The back of a robot's head, 1,500 a year. Datum: the neck's axis at the head's lower edge; y = 0 is where the front half ends and the rear begins. At that plane the front half is 50.5 mm in half width at the bottom, 63 at height 20 and, but for its flats, 72.3 from 60 up, under a dome that ends at 139. The ears sit on flats that cut it off at x ±68, each with a screw at height 61. The front half has a tongue 1.2 mm thick and 2 high on its rim. It also has posts for 3.5 mm tapping screws at x ±42, height 46, and x ±30, height 104, all ending 25 mm forward of the datum. A 2 mm steel yoke lies on the lower two posts and must be clamped there; it carries the head, 0.4 kg. A forehead window, glued to the front half, also lies over the crown of the rear one, to 40 mm behind the datum. The whole turns inside a bowl of radius 51 mm at height -2 and 66.5 at 16. Service is from behind.

This half closes the head and clamps it to its yoke, with screws that a technician reaches from the back. It is a drafted ABS moulding with a 2.5 mm wall that carries on the front half's outline and flats, and so stays inside the bowl.

The posts end 25 mm ahead of the parting. I therefore run four tubes forward from the rear wall, each with an 8 mm well that sinks the screw's head deep inside. The screws stay short, and only four neat holes show.

The lower two tubes end flat, 23 mm forward, and pinch the 2 mm yoke against the front's posts. The upper two have no yoke between them, so each has a collar that takes its post 1.5 mm deep and lines up the halves.

A rebate 1.35 mm wide and 2.3 deep receives the tongue with 0.15 mm of play. Half holes in the rim let the ear screws pass.

The crown is open where the forehead window covers it, 89 mm wide at the parting and 40 deep. A closed crown would lock this half in place, since the glued window's rear edge hangs 10 mm below the top that would have to pass under it. Now all that is left lies behind the window, beside it or, like the upper tubes, well below it. With its screws out and the head lifted from its bowl, this half draws straight back for service. The opening narrows to the rear, so the mould's core forms it without a slide. It clears the window's edge by at most 0.6 mm, and the front half's tongue stands free in it.

The window's overhang therefore hangs on the front half alone. A push of 20 N on its rear edge bends it by 20 x 40 = 800 N mm at the parting. Even a flat sheet of its polycarbonate, 88 mm wide and 1.6 thick, would see only 800 / 37.5 = 21 MPa, about a third of its yield stress, and the window's curve stiffens it.

CAD program (CadQuery, mm):

```python
"""Head rear."""

import math
import cadquery as cq

WALL = 2.5
DRAFT = 1.5
END_DRAFT = 0.8
PIN_DRAFT = 0.6
NEST = 1.5
LIP, LIP_H, LIP_PLAY, LIP_STEP = 1.2, 2, 0.15, 4  # the tongue on a rim: thickness, height, room in the other half's rebate, step along it
ST35_CLEAR, ST35_BOSS, ST35_WELL = 3.9, 7, 8
SIDES = (1, -1)  # left, right
HEAD = [(0, 50.5, 50.5, 50.5, 2, 2), (7, 56.5, 56.5, 56.5, 2, 2), (20, 63, 64, 63, 2.05, 2.05), (40, 69.5, 71.5, 69.5, 2.15, 2.15), (60, 72.3, 73.2, 72.3, 2.2, 2.2), (139, 72.3, 73, 72.5, 2.2, 2.2)]
HEAD_DOME, TEMPLE_X = 61, 68
EAR_Z = 61
HEAD_SCREWS, HEAD_JOINT = [(s * x, z) for x, z in ((42, 46), (30, 104)) for s in SIDES], -25
YOKE_T = 2
CROWN, CROWN_Z = [(44.7, -2), (38.4, 27.3), (0, 40.4)], 115  # the opening under the forehead window: half its outline in plan, just clear of the window's edge; its start, above the upper wells
X, Y = cq.Vector(1, 0, 0), cq.Vector(0, 1, 0)


def tan(angle):
    return math.tan(math.radians(angle))


def sin(angle):
    return math.sin(math.radians(angle))


def cos(angle):
    return math.cos(math.radians(angle))


def oval(w, h, n):
    """Half a superellipse, from +w over the crown to -w."""
    return [(w * math.copysign(abs(cos(a)) ** (2 / n), cos(a)) * (a != 90), h * abs(sin(a)) ** (2 / n) * (a % 180 > 0)) for a in (0, 3, 10, 20, 32, 45, 58, 70, 80, 90, 100, 110, 122, 135, 148, 160, 170, 177, 180)]


def smooth(p):
    """The uniform cubic B-spline with control points p, drawn through its knots."""

    def near_end(a, b, c):
        return a * (1 / 4) + b * (7 / 12) + c * (1 / 6)

    inner = [(a + b * 4 + c) * (1 / 6) for a, b, c in zip(p[2:-4], p[3:-3], p[4:-2])]
    knots = [p[0], near_end(p[1], p[2], p[3]), *inner, near_end(p[-2], p[-3], p[-4]), p[-1]]
    return cq.Edge.makeSpline(
        knots,
        tangents=[(p[1] - p[0]) * 3, (p[-1] - p[-2]) * 3],
        parameters=[float(k) for k in range(len(knots))],
        scale=False,
    )


def dome(row, depth):
    """Rows that close the top over depth."""
    x, w, front, back, *rest = row
    rises = (1, 0.99, 0.97, 0.93, 0.87, 0.8, 0.7, 0.6, 0.5, 0.4, 0.3, 0.2, 0.08)
    return [(x - depth * (1 - math.sqrt(1 - f * f)), w * f, front * f, back * f, *rest) for f in rises]


def evenly(rows, step):
    """Rows at even steps, on curves that pass through the given ones and never overshoot them."""
    steps = [math.hypot(b[0] - a[0], max(abs(v - u) for u, v in zip(a[1:4], b[1:4]))) for a, b in zip(rows, rows[1:])]
    rates = [[(v - u) / h for u, v in zip(a, b)] for a, b, h in zip(rows, rows[1:], steps)]
    slopes = [rates[0], *([2 * p * q / (p + q) if p * q > 0 else 0 for p, q in zip(a, b)] for a, b in zip(rates, rates[1:])), rates[-1]]
    out, count = [], max(round(sum(steps) / step), 8)
    for i in range(count + 1):
        s, k = i * sum(steps) / count, 0
        while k < len(steps) - 1 and s > steps[k]:
            s, k = s - steps[k], k + 1
        t, h = s / steps[k], steps[k]
        out.append([(1 + 2 * t) * (1 - t) ** 2 * a + t * (1 - t) ** 2 * h * p + t * t * (3 - 2 * t) * b + t * t * (t - 1) * h * q for a, b, p, q in zip(rows[k], rows[k + 1], slopes[k], slopes[k + 1])])
    return out


def slant(rows, k, i):
    a, b = rows[max(k - 1, 0)], rows[min(k + 1, len(rows) - 1)]
    return math.hypot(1, (b[i] - a[i]) / (b[0] - a[0]))


def head_skin(wall=0.0):
    """The smooth half behind the parting, through rows (height, half width, front, back, two numbers for shape), set in by wall and drafted from the parting."""
    rows = [(r[0], *(r[i] - wall * slant(HEAD, k, i) for i in (1, 2, 3)), *r[4:]) for k, r in enumerate(HEAD)]
    top, *rest = rows[-1]
    rows = evenly(rows[:-1] + dome((top - wall, *rest), HEAD_DOME - wall), 6)
    past, wires = (1 if wall else 0), []
    for k, (x, w, _, back, _, n) in enumerate(rows):
        tilt = tan(END_DRAFT) * (1 - 2 * (x - rows[0][0]) / (rows[-1][0] - rows[0][0]))
        h = back + past
        lean = min(tan(DRAFT) * min(slant(rows, k, 1), 3) * h / w, 0.5)
        edge = smooth([cq.Vector(y * (1 - lean * z / h), z - past, x + tilt * (z - past)) for y, z in oval(w, h, n)])
        wires.append(cq.Wire.assembleEdges([edge, cq.Edge.makeLine(edge.endPoint(), edge.startPoint())]))
    faces = cq.Solid.makeLoft(wires).Faces()
    parting = min(faces, key=lambda f: f.Center().y)
    flat = cq.Face.makeFromWires(parting.outerWire())
    return cq.Solid.makeSolid(cq.Shell.makeShell([flat if f.isSame(parting) else f for f in faces])).fix()


def behind(at, normal, size=700):
    """All that lies behind an upright plane."""
    return cq.Workplane(cq.Plane(at, (0, 0, 1), normal)).rect(2 * size, 2 * size).extrude(-size).val()


def head_form(wall=0.0):
    flats = [behind((s * (TEMPLE_X - wall), 0, 0), (-s, -tan(PIN_DRAFT), 0)) for s in SIDES]  # flats for the ears
    return head_skin(wall).clean().cut(*flats).clean()


def rod(at, way, d, length, draft=0.0):
    if draft:
        return cq.Solid.makeCone(d / 2, d / 2 + length * tan(draft), length, at, way)
    return cq.Solid.makeCylinder(d / 2, length, at, way)


def wells(seats, way, nest=NEST, length=110):
    """Tubes that sink a screw's head from the outside to one wall behind the seats, and their bores; a collar takes the other half's boss."""
    tubes = [rod(at - way * nest, way, ST35_WELL + 3.4, length, PIN_DRAFT) for at in seats]
    bores = [rod(at + way * WALL, way, ST35_WELL, length, PIN_DRAFT).fuse(rod(at - way * (nest + 1), way, ST35_CLEAR, nest + WALL + 2)) for at in seats]
    return tubes, [bore.fuse(rod(at, way * -1, ST35_BOSS + 0.3, nest + 1, 5)) if nest else bore for bore, at in zip(bores, seats)]


def stubs(seats, way, nest=NEST):
    """The part of each well's tube that stands beyond the parting."""
    return [rod(at - way * nest, way, ST35_WELL + 3.4, nest - at.dot(way), PIN_DRAFT) for at in seats]


def rim_runs(form, way):
    """The gently curved stretches of a hollow half's mouth: points on the parting, each with the way into the wall."""
    mouth = min((f for f in form.Faces() if f.geomType() == "PLANE"), key=lambda f: f.Center().dot(way)).outerWire()
    count = round(mouth.Length() / LIP_STEP)
    points = [p - way * p.dot(way) for p in mouth.positions([k / count for k in range(count)])]
    outward = way * math.copysign(1, sum(a.cross(b).dot(way) for a, b in zip(points, points[1:] + points[:1])))

    def corner(k):
        return math.degrees((points[k] - points[k - 1]).getAngle(points[(k + 1) % count] - points[k])) > 14

    corners = [k for k in range(count) if corner(k)]
    runs = [range(a + 1, b) for a, b in zip(corners, [*corners[1:], corners[0] + count]) if b - a > 6]
    return [[(points[k % count], (points[(k + 1) % count] - points[k % count - 1]).cross(outward).normalized()) for k in run] for run in runs]


def lip_bands(form, way, play):
    """Strips along those stretches for the rebate."""
    bands = []
    for run in rim_runs(form, way):
        inner, outer = (cq.Edge.makeSpline([at + out * width for at, out in run]) for width in (-0.8, LIP + play))
        ends = cq.Edge.makeLine(inner.endPoint(), outer.endPoint()), cq.Edge.makeLine(outer.startPoint(), inner.startPoint())
        bands.append(cq.Face.makeFromWires(cq.Wire.assembleEdges([inner, ends[0], outer, ends[1]])))
    return bands


def rebates(bands, way):
    return [cq.Solid.extrudeLinear(band.translate(way * -1), way * (1 + LIP_H + 2 * LIP_PLAY)) for band in bands]


def ear_notches():
    return [rod(cq.Vector(s * (TEMPLE_X - 5), 0, EAR_Z), X * s, 3.4, 7) for s in SIDES]


def head_seats():
    """The lower screws pinch the yoke between boss and well; the upper ones nest."""
    return [cq.Vector(x, HEAD_JOINT + YOKE_T, z) for x, z in HEAD_SCREWS[:2]], [cq.Vector(x, HEAD_JOINT, z) for x, z in HEAD_SCREWS[2:]]


def crown_opening():
    """The room under the forehead window, open to the front, so that this half draws straight back from beneath it."""
    *sides, nape = CROWN
    outline = [*sides, nape, *((-x, y) for x, y in reversed(sides))]
    return cq.Workplane("XY", origin=(0, 0, CROWN_Z)).spline(outline, tangents=[(0, 1), (0, -1)]).close().extrude(30)


low, high = head_seats()
(low_tubes, low_bores), (high_tubes, high_bores) = wells(low, Y, 0), wells(high, Y)
hollow = head_form(WALL)

result = (
    cq.Workplane(obj=head_form())
    .cut(cq.Workplane(obj=hollow.cut(*low_tubes, *high_tubes)))
    .union(cq.Workplane().newObject([*stubs(low, Y, 0), *stubs(high, Y)]))
    .cut(cq.Workplane().newObject([*low_bores, *high_bores, *ear_notches()]))
    .cut(cq.Workplane().newObject(rebates(lip_bands(hollow, Y, LIP_PLAY), Y)))
    .cut(crown_opening())
)
```
